- One of two uprights of a guard that stops cargo from sliding into a cart's control tower.
- Datum: the tray's lower front corner.
- The post stands flat against the tray's front wall, which is 50 mm high. Its outer edge starts at the corner.
- A level top bar of the same section joins the two heads. The bar's upper edge is 258.8 mm above the datum, and its outer end 71.8 mm inboard.
- The tower stands 12 mm ahead of the tray's wall; the guard may not touch it at rest.
- Push: 500 N forward in the middle of the top bar, shared by both posts, with no lasting bend.
- Outdoors. 1,000 a year, left and right.

The 12 mm gap decides the section: flat tube 20 x 10 with 2 mm walls, its thin side fore and aft, leaves 2 mm free.

Above the tray's wall the push has a lever of 206 mm along the post, so this post's half, 250 N, gives 52 N m. The weak axis has a section modulus of about 255 mm³, hence 200 MPa. S355 takes that without yielding, though not the whole push on one post. The middle of the bar does move: about 1 mm for each 100 N, so a hard push will bring the guard against the tower.

The two end points set a lean of 15.5°. The foot is sawn at that angle to stand level with the tray's underside. The head is mitred at 37.25°, half the 74.5° turn from post to bar, so the two tubes meet edge to edge and the weld closes them. Turned round, the same post serves the other side.

The part in build123d (millimetres):

```python
"""Hoop post. The origin is the middle of its foot, 10.4 mm inboard of the brief's datum and 5 mm ahead of it; z runs up along the leaning post, x outboard.
Heights named _Z are above the floor."""

import math
from build123d import *

RIVET_NUTS = {4: (6, 9, 1, 9.5, 4.5, 4.7), 6: (9, 13, 1.5, 14, 6.5, 7.2)}  # hole, flat head, its height, depth, thread, neck
FRAME_Z = 199
FRAME_TUBE = TUBE_W, TUBE_H, TUBE_WALL, TUBE_R = 20, 40, 2, 3
FRAME_TOP = FRAME_Z + TUBE_H
DECK_Z = FRAME_TOP + RIVET_NUTS[4][2]  # the deck under the tray lies on the heads of the frame's rivet nuts, 1 mm high
DECK_T = 1.2
TRAY_Z = DECK_Z + DECK_T
HOOP_W, HOOP_T, HOOP_LEAN, TOP_Z = 20, 10, 15.5, 500
HOOP_TUBE = (HOOP_W, HOOP_T, 2, 2.5)
HOOP_MITRE = (90 - HOOP_LEAN) / 2
POST_L = (TOP_Z - HOOP_W / 2 - TRAY_Z) / math.cos(math.radians(HOOP_LEAN))


def slope(angle):
    return math.tan(math.radians(angle))


CUT = Mode.SUBTRACT


def tube(w, h, wall, r, length, start=0, end=0):
    """Rectangular tube along z with mitred ends."""
    with BuildPart() as part:
        with BuildSketch(Plane.XY.offset(-w)):
            RectangleRounded(w, h, r)
            RectangleRounded(w - 2 * wall, h - 2 * wall, r - wall, mode=CUT)
        extrude(amount=length + 2 * w)
        split(bisect_by=Plane((0, 0, 0), z_dir=(-slope(start), 0, 1)), keep=Keep.TOP)
        split(bisect_by=Plane((0, 0, length), z_dir=(-slope(end), 0, 1)), keep=Keep.BOTTOM)
    return part.part


with BuildPart() as post:
    add(tube(*HOOP_TUBE, POST_L, -HOOP_LEAN, HOOP_MITRE))

result = post.part
```
